The top of a magnetic hotplate stirrer carries the beaker and heats it from a flat 500 W heater pressed to its underside. Datum: plate centre, z = 0 at the heater's upper face.

- Flat top of at least 130 x 130 mm, no raised edge, up to 380 °C.
- Heater: 136 mm square, with 11.5 mm holes at every fixing.
- M4 fixings, entering 6 to 6.8 mm: (±52, ±52), (0, ±52), (±24, 0), and for sensors (44, 0), (42, 15).
- At the first eight, a spring's washer seats at z = -7.25 and pulls with 240 N. The one at (0, 52) earths the plate.
- Vessel: 100 N, carried by the corner fixings.
- Clear a 145 mm square tray reaching up to z = -4.45.
- Spills must drip outside a 144 mm square rim further down.
- Magnets turn below: nothing magnetic.
- 20,000 a year.

Heat has to cross this plate evenly, and it must not attract the magnets below, which points to aluminium. Over 144 x 144 mm, 500 W is 24 kW/m², and 4 mm of A380 at about 100 W/m K drops only 1 K.

Die casting forms plate, skirt and ten bosses in one shot. The skirt is 2.5 mm thick and flares by 12° to 160 mm, which releases it from the die, clears the tray and drips 8 mm outside the rim. After the R5 edge, 144 x 144 mm of the top stays flat.

The bosses are 7.25 mm high, so the washers seat on them and the springs' squeeze does not depend on the fitter's torque. Each has 8 mm of M4 thread, and the drill's tip stops 1.2 mm below the work surface. A spring loads the thread with 240 / (π x 4 x 6) = 3 MPa; creep of the hot aluminium is to be tested. The white ceramic coat leaves the threads bare for the earth.

CAD program (CadQuery, mm):

```python
"""Work plate."""

import cadquery as cq

TOP, SKIRT_H, PLATE_W, PLATE_R, SKIRT_FLARE, PLATE_EDGE_R = 105, 18.5, 160, 19, 12, 5
PLATE_T, SKIRT_T, PLATE_BOSS_D = 4, 2.5, 9
POST = 52
POSTS = [(sx * POST, sy * POST) for sx in (-1, 1) for sy in (-1, 1)]
EARTH = (0, POST)
CLAMP_SCREWS = [(0, -POST), (-24, 0), (24, 0)]
SENSORS = [(44, 0), (42, 15)]
STUDS = [*POSTS, EARTH]
CLAMPS = [*STUDS, *CLAMP_SCREWS]  # at each a disc spring presses the heater to the plate with 240 N; it isn't magnetic, so the rotor runs under it freely
PLATE_BOSSES = [*CLAMPS, *SENSORS]
M4 = 4
M4_CORE = 3.3
TAP_DEPTH = 8
DRILL_DEPTH = 9.1
DISC_FITTED = 0.7
TOP_MICA_T = 0.5
LOW_MICA_T = 1
FOIL_T = 0.05
HEATER_PAD_T = 3
PRESSURE_T = 2
CEILING = TOP - PLATE_T
TRACK_Z = CEILING - TOP_MICA_T - FOIL_T
LOW_MICA_Z = TRACK_Z - LOW_MICA_T
PRESSURE_Z = LOW_MICA_Z - HEATER_PAD_T - PRESSURE_T
BOSS_END = PRESSURE_Z - DISC_FITTED


def plate_casting():
    """The work plate before it is drilled; z = 0 is the work surface."""
    hollow_w = PLATE_W - 2 * SKIRT_T
    hollow = (
        cq.Workplane("XY", origin=(0, 0, -SKIRT_H))
        .placeSketch(cq.Sketch().rect(hollow_w, hollow_w).vertices().fillet(PLATE_R - SKIRT_T))
        .extrude(SKIRT_H - PLATE_T, taper=SKIRT_FLARE)
        .faces(">Z").edges().fillet(2.5)
    )
    boss = cq.Solid.makeCone(PLATE_BOSS_D / 2 - 0.45, PLATE_BOSS_D / 2, CEILING - BOSS_END)
    bosses = (
        cq.Workplane("XY", origin=(0, 0, BOSS_END - TOP))
        .pushPoints(PLATE_BOSSES)
        .eachpoint(lambda loc: boss.moved(loc))
    )
    return (
        cq.Workplane("XY", origin=(0, 0, -SKIRT_H))
        .placeSketch(cq.Sketch().rect(PLATE_W, PLATE_W).vertices().fillet(PLATE_R))
        .extrude(SKIRT_H, taper=SKIRT_FLARE)
        .faces(">Z").edges().fillet(PLATE_EDGE_R)
        .cut(hollow)
        .union(bosses)
        .edges("%CIRCLE")
        .filter(lambda e: abs(e.Center().z + PLATE_T) < 1e-4 and abs(e.radius() - PLATE_BOSS_D / 2) < 1e-4)
        .fillet(0.8)
    )


tapped_hole = (
    cq.Workplane("XZ")
    .polyline([
        (0, 0),
        (M4 / 2, 0),
        (M4 / 2, TAP_DEPTH),
        (M4_CORE / 2, TAP_DEPTH),
        (M4_CORE / 2, DRILL_DEPTH),
        (0, DRILL_DEPTH + 0.3 * M4_CORE),
    ])
    .close()
    .revolve(360, (0, 0, 0), (0, 1, 0))
    .val()
)
holes = (
    cq.Workplane("XY", origin=(0, 0, BOSS_END - TOP))
    .pushPoints(PLATE_BOSSES)
    .eachpoint(lambda loc: tapped_hole.moved(loc))
)

result = plate_casting().cut(holes)
```
